This terminal brings up to 50 A from a power module's circuit to the circuit board above it. The datum is a plastic shelf inside the module's wall, with depth measured inward from the pins' centre plane.

- The board's underside is 11.5 mm above the shelf and the board is 1.6 mm thick. It takes two pins of 1.15 x 0.8 mm, 3.81 mm apart, which must stand at least 1.5 mm proud.
- The wall is moulded round the terminal and ends 10.3 mm above the shelf. Its inner face is 1.6 to 1.8 mm in from the pins.
- The shelf reaches at least 5.7 mm in. Up to six 0.4 mm aluminium wires at 0.8 mm pitch are welded by ultrasound 4.8 mm in, and need a firm, flat, bare landing.
- The nearest terminal is 11.43 mm away, and 5.5 mm of air is required between bare metal outside the module. Inside, gel covers the landing.

Yearly need: 1.1 million.

One L-shaped strip does the job: a foot on the shelf, a blade up through the wall, and two pins. It is stamped from 0.8 mm copper, the pins' own thickness, so nothing has to be thinned. The pins are tinned for soldering.

The foot is 6 mm wide, against 4.4 mm for the row of wires, and reaches 5.6 mm in, so the shelf backs it fully under the bonding tool. The bend's inner radius is one thickness.

The blade gives 50 / 4.8 = 10.4 A/mm². The pins run at 27 A/mm², but only over the 4.5 mm between shoulder and board.

The shoulder stops 7 mm above the shelf, 3.3 mm below the wall's top. Two bare 6 mm blades would be only 5.43 mm apart; bare pins are 6.47 mm apart. The buried shoulder also anchors the terminal.

The pins end 15 mm up, 1.9 mm proud of the board, with tapered tips that find the holes. Their roots have 0.25 mm radii.

CAD program (OpenSCAD, mm):

```openscad
// Power terminal. The model's zero is on the shelf, in the pins' centre plane;
// SHELF_Z, SHOULDER_Z and PIN_Z are heights above the module's underside.

$fn = 96;

SHELF_Z = 5.5;
GRID = 3.81;
PIN_W = 1.15;
PIN_T = 0.8;
PIN_Z = 20.5;
TIP_W = 0.5;
TIP_L = 0.8;
POWER_W = 6;
SHOULDER_Z = 12.5;
FOOT_L = 5.6;
BEND_R = 0.8;
BLADE_R = 0.25;

width = POWER_W;
pins = 2;
eps = 0.01;

// The area inside a bend of radius r, out to the foot's end and up past the pins' tips.
module bend(r, over = 0) {
    y = PIN_T / 2 + BEND_R;
    z = PIN_T + BEND_R;
    translate([y, z])
        hull() {
            circle(r);
            translate([-r, 0]) square([FOOT_L - y + r + over, PIN_Z - z + over]);
            translate([0, -r]) square([FOOT_L - y + over, r]);
        }
}

// The bent strip from the side: y, height.
module side() {
    difference() {
        bend(BEND_R + PIN_T);
        bend(BEND_R, eps);
    }
}

// A terminal's face, with its rounded shoulders and pointed pins: x, height.
module blade(width, pins) {
    shoulder = SHOULDER_Z - SHELF_Z;
    tip = PIN_Z - SHELF_Z;

    // round the roots of the pins
    offset(r = -BLADE_R) offset(delta = BLADE_R)
        union() {
            hull() {
                translate([-width / 2, -eps])
                    square([width, shoulder - BLADE_R + eps]);
                for (s = [-1, 1])
                    translate([s * (width / 2 - BLADE_R), shoulder - BLADE_R])
                        circle(BLADE_R);
            }
            for (i = [0 : pins - 1])
                translate([((pins - 1) / 2 - i) * GRID, 0])
                    polygon([
                        [-PIN_W / 2, 0],
                        [PIN_W / 2, 0],
                        [PIN_W / 2, tip - TIP_L],
                        [TIP_W / 2, tip],
                        [-TIP_W / 2, tip],
                        [-PIN_W / 2, tip - TIP_L]
                    ]);
        }
}

intersection() {
    rotate([90, 0, 90])
        linear_extrude(height = width + 2 * eps, center = true)
            side();
    rotate([90, 0, 0])
        linear_extrude(height = 2 * (FOOT_L + eps), center = true)
            blade(width, pins);
}
```
